We need the tube at the front of a road bicycle's steel frame, in which the fork turns. Take the bottom end as datum.

- A bearing cup is pressed into each end. Their shoulders sit at 0 and 148 mm. Each spigot is 30.18 mm in diameter and 9 mm long, including a 1 mm lead, with a wall of up to 1.9 mm.
- The fork's steerer runs through the middle. It is 25.4 mm in diameter and widens to 26 mm at the bottom.
- Two cast steel sleeves, bored 32.05 mm with 1.5 mm walls, enclose the ends and join the tube to the rest of the frame. They are brazed in place.

Hard braking pushes up to 2,500 N sideways on a cup. The bicycle is ridden in rain, and the cups may be replaced during its life. We build 2,000 a year, one tube in each.

The sleeves set the outside: a stock tube of 31.75 mm leaves 0.3 mm on the diameter for braze. Alloy steel 42CrMo4 with a 1 mm wall has a bore of 29.75 mm, which clears the steerer by about 2 mm all round.

That bore is also just under the cups' size, so the seats need only a light cut to 30.1 mm. They are 12 mm deep for the 9 mm spigots and run out in a 1 mm cone, which avoids a sharp step. The fit is 0.08 mm tight.

At the seat the wall is only 0.83 mm, but the brazed sleeve backs it to about 2.3 mm. Shared with a cup wall of 1.9 mm, the hoop stress is 0.08 / 30.1 x 210,000 x 1.9 / 4.2 = 250 MPa. The side load adds only 2,500 / (30.1 x 8) = 10 MPa of pressure.

The tube is sawn about 1 mm too long and brazed in with its stock bore. The torch can pull the thin ends out of round by more than the 0.08 mm fit allows, so only then are both seats reamed to 30.1 mm, in line with each other, and the ends faced square to 148 mm. The seats are masked while the frame is painted, and greased before the cups are pressed in.

The part in OpenSCAD (millimetres):

```openscad
// Head tube.

$fn = 96;

HEAD_FOOT = 370;
HEAD_TOP = 518;
HEAD_TUBE = [31.75, 1];
CUP_SEAT = 30.1;

length = HEAD_TOP - HEAD_FOOT;
r = HEAD_TUBE[0] / 2;
bore = HEAD_TUBE[0] / 2 - HEAD_TUBE[1];

rotate_extrude()
    polygon([
        [r, 0],
        [r, length],
        [CUP_SEAT / 2, length],
        [CUP_SEAT / 2, length - 12],
        [bore, length - 13],
        [bore, 13],
        [CUP_SEAT / 2, 12],
        [CUP_SEAT / 2, 0],
    ]);
```
